Please design the lid that shuts the brush belt's housing on a robot vacuum and steadies the outer end of its spindle.

Datum: the brush axis, on the joint with the housing; outboard is positive, offsets forward and up.

The housing's rim runs 19 mm round the brush axis and 14 mm round the motor shaft, which is 36.6 forward and 27.6 up. A tongue stands 1.4 mm proud of it, from 1.1 to 2 mm inside the edge. Three 2.9 mm screws come from outboard at 3.1 forward, 29.6 up; 11.2 rearward, 27.6 up; and 45.3 forward, 42.7 up.

The spindle's small bearing, 6 x 13 x 5 mm, begins at 3. The spindle ends at 8. Another bearing fixes it lengthwise, so this one must find its own depth. The motor's pulley ends at 3.3 and is only pushed onto its shaft.

The belt's working pull reaches about 8 N in a jam; the spindle turns at 1,800 rpm, in dust and hair. The opening in the robot's floor allows 10.6 mm outboard. Yearly need: 10,000.

Two bearings on one spindle must not fight each other. The other one locates, so this seat is bored to 13.02 mm, a sliding fit, and 5.3 mm deep, which leaves 0.3 mm for the ring to settle. Retaining compound then keeps the ring from creeping.

The lid is a zinc casting with 2 mm walls and 2 degrees of draft, 8.5 mm deep. Only the seat is machined, from the joint side. Its boss is 17 mm across at the root and tapers toward the joint, so 1.8 to 2 mm of metal surrounds the ring. It stands out to 10.2 mm, just inside the floor opening's limit, and is closed, so hair cannot reach the spindle's end.

Inside, a 5 mm post stops 0.6 mm short of the motor's pulley. If the pulley creeps along its shaft, it meets the post before it can leave the belt.

A rebate 1.6 mm deep takes the housing's tongue. Three ears, 2.5 mm thick, have 3.3 mm holes for the screws.

The model, in OpenSCAD:

```openscad
// Belt cover. z = 0 is the joint; z points outboard, y up and x rearward, so places forward of the brush axis have a negative x.

$fn = 96;

CAST = 2.0;  // degrees of draft on die castings
THIN = 2.5;
CLEAR = 3.3;
EAR = 8;
LEAD_IN = 0.4;
SEAT = 0.01;
CASE_WALL = 2;
AXLE_STEPS = [-13.5, -8.5, -1, 0, 5, 15.9];  // tail, gear seat, collar, journal, hub seat, end
END_FLOAT = 0.3;
B686 = [6, 8.2, 13, 5];
BELT_W = 6;
BELT_APART = 45.85;
BELT_ANGLE = 143;
BELT_X = 143.4;
BELT_OUT = 8.5;
SPINDLE_X = 137.9;
BELT_EARS = [96, 68];
BELT_EAR_R = 29.8;
BELT_PLANE = SPINDLE_X + 4.6;
eps = 0.01;

function polar(r, angle, centre = [0, 0]) = centre + r * [cos(angle), sin(angle)];

function lean(height, angle = CAST) = height * tan(angle);

BRUSH_MOTOR = polar(BELT_APART, BELT_ANGLE);
BELT_SCREWS = [for (a = BELT_EARS) polar(BELT_EAR_R, a), polar(17.4, 120, BRUSH_MOTOR)];
EAR_ROOTS = [[-5, 15], [5, 12], polar(9, 120, BRUSH_MOTOR)];

mouth = SPINDLE_X - BELT_X - AXLE_STEPS[1];
lip = mouth + B686[3] + END_FLOAT;

// A round boss or recess that leans in by the draft on its way from z0 to z1.
module disc(d, z0, z1) {
    height = abs(z1 - z0);
    translate([0, 0, z0])
        rotate([z1 < z0 ? 180 : 0, 0, 0])
            cylinder(h = height, r1 = d / 2, r2 = d / 2 - lean(height));
}

// A drafted round tub with a rounded top edge.
module round_tub(radius, height, r) {
    x = radius - lean(height - r) - r / cos(CAST);
    steps = 12;
    rotate_extrude()
        polygon([
            [0, 0],
            [radius, 0],
            for (i = [0:steps]) polar(r, CAST + (90 - CAST) * i / steps, [x, height - r]),
            [0, height]
        ]);
}

module belt_case_tub(inset, height, r) {
    hull() {
        round_tub(19 - inset, height, r);
        translate(BRUSH_MOTOR) round_tub(14 - inset, height, r);
    }
}

module belt_case_plan(inset = 0) {
    hull() {
        circle(r = 19 - inset);
        translate(BRUSH_MOTOR) circle(r = 14 - inset);
    }
}

module belt_ears() {
    for (i = [0:len(BELT_SCREWS) - 1])
        hull() {
            translate(BELT_SCREWS[i]) disc(EAR - 0.6, 0, THIN);
            translate(EAR_ROOTS[i]) disc(10, 0, THIN);
        }
}

// The open outer half of the belt case, with the groove for the inner half's tongue.
module case_half() {
    difference() {
        union() {
            belt_case_tub(0, BELT_OUT, 1.2);
            belt_ears();
        }
        belt_case_tub(CASE_WALL, BELT_OUT - CASE_WALL, 0.6);
        translate([0, 0, -eps])
            linear_extrude(1.6 + eps) belt_case_plan(1);
    }
}

// The bearing's bore, with a lead-in at the mouth.
module bearing_bore() {
    r = B686[2] / 2 + SEAT;
    rotate_extrude()
        polygon([
            [0, mouth - eps],
            [r + LEAD_IN, mouth - eps],
            [r + LEAD_IN, mouth],
            [r, mouth + LEAD_IN],
            [r, lip],
            [0, lip]
        ]);
}

module screw_holes() {
    for (p = BELT_SCREWS)
        translate([p[0], p[1], -eps])
            cylinder(h = THIN + 2 * eps, d = CLEAR);
}

difference() {
    union() {
        case_half();
        disc(17, BELT_OUT - 1, mouth);
        disc(17, BELT_OUT - 1, lip + 1.9);
        translate(BRUSH_MOTOR)
            disc(5, BELT_OUT - 1, BELT_PLANE - BELT_X + BELT_W / 2 + 1.8);  // keeps the motor's pulley on
    }
    bearing_bore();
    disc(11, lip - eps, lip + 0.5);
    screw_holes();
}
```
